A signal tower's lights stand on this pole, which also houses their cable. Heights count from its lower end. It fits into a foot, in a socket 25.3 mm across at its root and 21.5 mm deep, and into a housing above, whose socket is 27 mm deep and ends 100 mm up. At both ends it lands on a hard shoulder that starts at 22.8 mm diameter. Just inside each shoulder a rubber seal presses on the pole's end face, and needs a flat face from 19 to 22.4 mm diameter. An insulating tube of 18 mm stands inside. A passing push of 100 N acts 325 mm up, from any side. The pole is in view, washed down, and used from -30 to +60 °C. We need 20,000 a year.

Stock aluminium tube, 25 mm with a 3 mm wall, fits everything at once. It leaves 0.15 mm round it at the socket roots for adhesive, its 19 mm bore clears the insulating tube, and its end face covers both seal and shoulder.

The worst bending is where it leaves the foot: 100 N × (325 - 21.5) mm = 30 N·m. Over a section modulus of 1,022 mm³ that is 30 MPa, far below the yield of 6063-T6.

The tube is sawn, then faced to 100 mm, because a saw-cut face would leak under the seals. A 0.3 mm chamfer on both outer edges leads it into the sockets and still leaves 0.8 mm of flat on the shoulders. Anodising protects the part in view.

The model, in FreeCAD:

```python
"""Pole."""

import FreeCAD as App
import Part
from FreeCAD import Vector

POLE_D = 25
POLE_WALL = 3
POLE_L = 100
POLE_CHAMFER = 0.3

pole = Part.makeCylinder(POLE_D / 2, POLE_L)
rims = [e for e in pole.Edges if isinstance(e.Curve, Part.Circle)]
pole = pole.makeChamfer(POLE_CHAMFER, rims)

bore = Part.makeCylinder(POLE_D / 2 - POLE_WALL, POLE_L + 2, Vector(0, 0, -1))
result = pole.cut(bore)

Part.show(result)
```
